Design the closed end of a small hydraulic cylinder, which tilts a spray rack. The cap is welded to the barrel on one side and to a mounting eye on the other.

Interfaces, measured along the cylinder's axis from the barrel's end:
- the barrel is 40 mm in the bore and 50 mm outside, and the cap must centre itself in it;
- an oil port, 6 mm in diameter, opens into the bore at 15 mm, square to the eye's pin, and must stay clear;
- the piston rod, when shut, stops on the cap 4 mm inside the barrel's end;
- the eye's foot is a 40 x 25 mm flat with a central hole, 12 mm in diameter and 10 mm deep, and lies 10 mm outside the barrel's end.

The oil reaches 14 MPa, so the cap sees up to 18 kN, many times a day. Both welds must come out in line without a jig. Sixty a year, for use outdoors.

The cap is round and has to centre two parts, so it is turned from S355 bar, which welds well to barrel and eye.

A 50 mm disc, 10 mm thick, fills the space between the barrel's end and the eye. On the barrel side a pilot of 39.6 mm enters the bore by 4 mm. It centres the cap with 0.4 mm of play and ends 8 mm short of the port's edge. On the other side a spigot, 11.9 mm in diameter and 8 mm long, enters the eye's 12 mm hole and leaves 2 mm at the bottom. With both parts located this way, the welder needs no jig to bring them in line. Both fits are round and leave the eye free to turn, so its pin hole is set square to the port before tacking.

At the edge of the bore only the disc's 10 mm carry, as the pilot stands free of the barrel. The oil's 18 kN shears them with 18,000 / (π × 40 × 10) = 14 MPa. Bending counts for more: as a plate held up round the bore, and without the pilot's help, the disc sees 1.24 × 14 × 20² / 10² = 69 MPa, about a fifth of the 335 MPa at which S355 bar of this size yields. Chamfers of 1 mm lead pilot and spigot in.

The weld to the barrel needs a groove. A square disc would meet the barrel's 5 mm wall flush, and a weld laid from outside would not reach through it. So the disc's rim on the barrel side has a bevel of 4 mm at 45 degrees, which leaves a root of 1 mm beside the bore, thin enough for the arc to melt through.

CAD program (build123d, mm):

```python
"""Tilt cap.

z runs along the cylinder's axis, into the barrel. The eye's foot lies on z = 0, the barrel's end on z = 10.
"""

from collections import namedtuple
from build123d import *

Ram = namedtuple("Ram", "bore rod outside stroke tail lip speed")  # lip: the radial section of its seals; speed: mm/s at full lever
WELD_GAP = 0.4  # on a diameter, where one piece is welded into another
TILT = Ram(40, 25, 50, 230, 16, 2.5, 25)
EYE_SPIGOT = (11.9, 8)
CAP_T = 10
CAP_PILOT = 4
CAP_BEVEL = 4  # the groove for the weld to the barrel's 5 mm wall; it leaves a root of 1
BOTTOM = (Align.CENTER, Align.CENTER, Align.MIN)


def eye_spigot():
    with BuildPart() as part:
        Cylinder(EYE_SPIGOT[0] / 2, EYE_SPIGOT[1], align=BOTTOM)
        chamfer(part.edges().sort_by(Axis.Z)[-1], 1)
    return part.part


ram = TILT

with BuildPart() as part:
    Cylinder(ram.outside / 2, CAP_T, align=BOTTOM)
    chamfer(part.edges().sort_by(Axis.Z)[-1], CAP_BEVEL)
    Cylinder((ram.bore - WELD_GAP) / 2, CAP_T + CAP_PILOT, align=BOTTOM)
    rims = part.edges().filter_by(GeomType.CIRCLE).sort_by(Axis.Z)
    chamfer([rims[0], rims[-1]], 1)
    add(eye_spigot(), rotation=(180, 0, 0))

result = part.part
```
